A metal piston must never touch the anodised 25 mm bore it slides in. Design the bearing that prevents this: a left and a right half at each of two places 60 mm apart, all four alike, 40,000 a year.

From the bore's axis: the piston is 22 mm in diameter. Above the axis an 11 mm wide crown, 24 mm in diameter, stands between the halves. Each half is held by a 4 mm hole in the piston's side, 2.5 mm below the axis. In that hole, 8 mm out from the middle, ends a loose cross pin that your part has to keep in.

Load and thrust together put up to 395 N downward on one place. A pitch moment instead puts 333 N on each, one up and one down. Speed is up to 2 m/s, at up to 60 °C, with one greasing for life.

Acetal slides well on anodised aluminium and hardly swells, so it can run with little play. The running face is 24.7 mm in diameter, 0.3 mm under the bore, and the shell is 1.35 mm thick on the piston.

It is 20 mm wide. Less lead-ins, grease grooves and rounded edges, a pair offers about 15.9 × 23.7 = 377 mm² downward, so 395 N press it with 1.05 MPa. Upward the crown takes the middle, and 333 N on about 208 mm² make 1.6 MPa. At 2 m/s that depends on grease: two round grooves hold a reserve. The sloped ends alone don't let the film in: they rise 1.35 mm in 0.6 mm, 66° to the running face, and would meet it in a sharp edge that wipes the grease off. The grooves' edges, square to the running face, would wipe it off too. So the end edges are rounded to 0.5 mm and the grooves' edges to 0.2 mm; in all this costs 1.3 mm of a 17.2 mm length. Wear life must be tested.

The halves stay 0.5 mm clear of the middle below and 0.3 mm clear of the crown. A 4.1 mm stud presses into the piston's hole and ends 0.2 mm from the cross pin, which can't leave.

The shell is moulded face-on, so the running face has neither draft nor seam.

The part in CadQuery (millimetres):

```python
"""Bearing shell. A half shell that carries the load from the piston to the bore; its stud is pressed into the piston's side and shuts the cross pin in."""

import cadquery as cq

LEAD_IN = 0.3
BORE = 25
PISTON_D = 22
CROWN_W = 11
SHELL_D, SHELL_W, SHELL_LEAD, SHELL_GAP, SHELL_SPLIT = BORE - 0.3, 20, 0.6, CROWN_W + 0.6, 1
LOCK_D, LOCK_X, GREASE_R, GREASE_YS = 4, 8.2, 0.4, (-4, 4)  # the shells' studs and grease grooves
END_EDGE_R, GREASE_EDGE_R = 0.5, 0.2  # sharp edges would wipe the grease off the bore
PEG_PRESS = 0.1
PIN_UP = -2.5


def shell_outside():
    """The running face of a pair of bearing shells, with its lead-ins and grease grooves, as a solid about the bore's axis."""
    half = [(0, SHELL_W / 2), (PISTON_D / 2, SHELL_W / 2), (SHELL_D / 2, SHELL_W / 2 - SHELL_LEAD)]
    points = [(x, -y) for x, y in half] + half[::-1]
    groove_edges = cq.selectors.BoxSelector(
        (SHELL_D / 2 - 1, GREASE_YS[0] - 1, -1), (SHELL_D / 2 + 1, GREASE_YS[1] + 1, 1)
    )
    profile = (
        cq.Sketch()
        .polygon([*points, points[0]])
        .vertices(">X")
        .fillet(END_EDGE_R)
        .reset()
        .push([(SHELL_D / 2, y) for y in GREASE_YS])
        .circle(GREASE_R, mode="s")
        .reset()
        .vertices(groove_edges)
        .fillet(GREASE_EDGE_R)
        .reset()
    )
    return cq.Workplane("XY").placeSketch(profile).revolve(360, (0, 0, 0), (0, 1, 0))


piston = cq.Workplane("XZ").circle(PISTON_D / 2).extrude(SHELL_W, both=True)
other_half = (
    cq.Workplane("XZ")
    .center(-BORE / 2, 0)
    .rect(BORE + SHELL_SPLIT, 2 * BORE)
    .extrude(SHELL_W, both=True)
)
crown_gap = (
    cq.Workplane("XZ")
    .center(0, BORE / 2)
    .rect(SHELL_GAP, BORE)
    .extrude(SHELL_W, both=True)
)
stud = (
    cq.Workplane("YZ", origin=(LOCK_X, 0, PIN_UP))
    .circle((LOCK_D + PEG_PRESS) / 2)
    .extrude(PISTON_D / 2 + 0.2 - LOCK_X)
    .faces("<X")
    .chamfer(LEAD_IN)
)

shell = shell_outside().cut(piston.union(other_half).union(crown_gap)).union(stud)

result = shell
```
